- Job: carries the push of a bolt cutter's handle to the jaw's tail, and tilts on the handle to take up wear.
- Datum: rear pin axis, 7 mm pin through the handle; distances run forward and outward.
- Handle: 8 mm thick between the link's sides, outer face 3 mm outward at the clamping screw. From 10 mm forward it widens, to about 9 mm outward round the rear pin.
- Jaw tail: 8 mm thick, 8 mm eye radius, on a 7.9 mm pin 54.5 mm forward and 1.5 mm outward.
- Adjusting screw, M7 × 1, 32 mm forward, pushing on the handle. One turn tilts the link 1.8°.
- M5 clamping screw into the handle, 13.5 mm forward; it must not bind as the link tilts.
- Load: 8.2 kN inward at the front pin, 14 kN outward at the adjusting screw.
- Wide open, the front pins of the two opposite links must come within 20 mm of each other.
- Outdoor use; 40,000 a year.

The link has to straddle both the handle and the jaw tail, so it is a channel with a fork at each end. It is 16 mm wide with an 8.4 mm slot, which leaves two 3.8 mm cheeks. A solid back joins them between the forks.

The back is 7 mm thick, to give the M7 screw that length of thread under 14 kN. Bending peaks there too: 8.2 kN × 22.5 mm on a section 17.5 mm deep is about 500 N/mm², before any rise at the hole. That calls for hardened 42CrMo4.

The clamping screw's hole is 6 mm. Tilting by 1.8° shifts the back about 0.4 mm along the handle, and the hole allows 0.5 mm each way. The front eye has a 9 mm radius, so opposite links meet with their pins 18 mm apart.

Investment casting forms the narrow slot and rounded edges directly. The cheeks are then reamed in line and the M7 thread is tapped. The link is powder coated with the pin holes and the thread plugged, as a coat of 0.06 mm or more on the wall would use up the front pin's 0.1 mm of play.

The model, in CadQuery:

```python
"""Link. The origin is the pivot that joins the two handles, with X outward and Y rearward; the rear pin, the brief's datum, is at HINGE."""

from math import cos, radians, sin, sqrt, tan
import cadquery as cq

TAIL, HINGE, SET_Y, LOCK_Y = (21, -6.5), (19.5, 48), 16, 34.5  # tail bolt, link rivet, set screw, lock screw
EDGE_R = 1.5
LINK_R, LINK_T, LINK_NECK, LINK_EDGE, CHANNEL, CHANNEL_R = 9, 16, 14.5, 2, 8.4, 0.8
BACK_X, BACK_T, BACK_FROM, BACK_TO, BACK_RISE, BACK_R, LINK_END_R = 31, 7, 8, 40.5, 5, 60, 9.5  # it rises at BACK_RISE degrees
TAIL_D = 8
HINGE_D = 7
SET_D = 7
LOCK_HOLE = 6
FAR = 80


def link_channel():
    """The room between the cheeks: open at both forks, and shut by the back between them."""
    back = (
        cq.Workplane("XY")
        .box(FAR, BACK_TO - BACK_FROM, FAR, centered=(False, False, True))
        .edges("|Z")
        .fillet(EDGE_R)
        .translate((BACK_X - BACK_T, BACK_FROM, 0))
    )
    return (
        cq.Workplane("XY")
        .box(3 * LINK_R, FAR, CHANNEL)
        .translate((TAIL[0], (TAIL[1] + HINGE[1]) / 2, 0))
        .cut(back)
        .faces("|Z")
        .edges()
        .fillet(CHANNEL_R)
    )


def link_casting():
    tail = cq.Vector(*TAIL)
    rise = cq.Vector(sin(radians(BACK_RISE)), cos(radians(BACK_RISE)))
    foot = tail + cq.Vector(rise.y, -rise.x) * LINK_R
    knee = cq.Vector(BACK_X, foot.y + (BACK_X - foot.x) / tan(radians(BACK_RISE)))
    bend = BACK_R * tan(radians(BACK_RISE / 2))

    # the front runs straight from the hinge end down to the neck, and is rounded into the tail
    front = cq.Vector(BACK_X - 2 * LINK_END_R, HINGE[1])
    down = (cq.Vector(LINK_NECK, TAIL[1]) - front).normalized()
    out = cq.Vector(down.y, -down.x)
    front_top = front + down * (2 * LINK_END_R * down.x)
    across = LINK_R - (tail - front).dot(out)
    neck = tail + out * across - down * sqrt((2 * LINK_R) ** 2 - across**2)  # centre of the neck's round

    return (
        cq.Workplane("XY", origin=(0, 0, -LINK_T / 2))
        .moveTo(foot.x, foot.y)
        .lineTo(knee.x - bend * rise.x, knee.y - bend * rise.y)
        .tangentArcPoint((BACK_X, knee.y + bend), relative=False)
        .lineTo(BACK_X, HINGE[1])
        .threePointArc((BACK_X - LINK_END_R, HINGE[1] + LINK_END_R), (front_top.x, front_top.y))
        .lineTo(neck.x - LINK_R * out.x, neck.y - LINK_R * out.y)
        .tangentArcPoint(((tail.x + neck.x) / 2, (tail.y + neck.y) / 2), relative=False)
        .threePointArc((TAIL[0], TAIL[1] - LINK_R), (foot.x, foot.y))
        .close()
        .extrude(LINK_T)
        .faces("|Z")
        .edges()
        .fillet(LINK_EDGE)
        .cut(link_channel())
    )


link = link_casting()
for place, d in ((TAIL, TAIL_D), (HINGE, HINGE_D)):
    link = link.cut(cq.Workplane("XY", origin=(*place, -LINK_T / 2)).circle(d / 2).extrude(LINK_T))
for y, d in ((SET_Y, SET_D), (LOCK_Y, LOCK_HOLE)):
    link = link.cut(cq.Workplane("YZ", origin=(BACK_X, y, 0)).circle(d / 2).extrude(-(BACK_T + 1)))

result = link
```
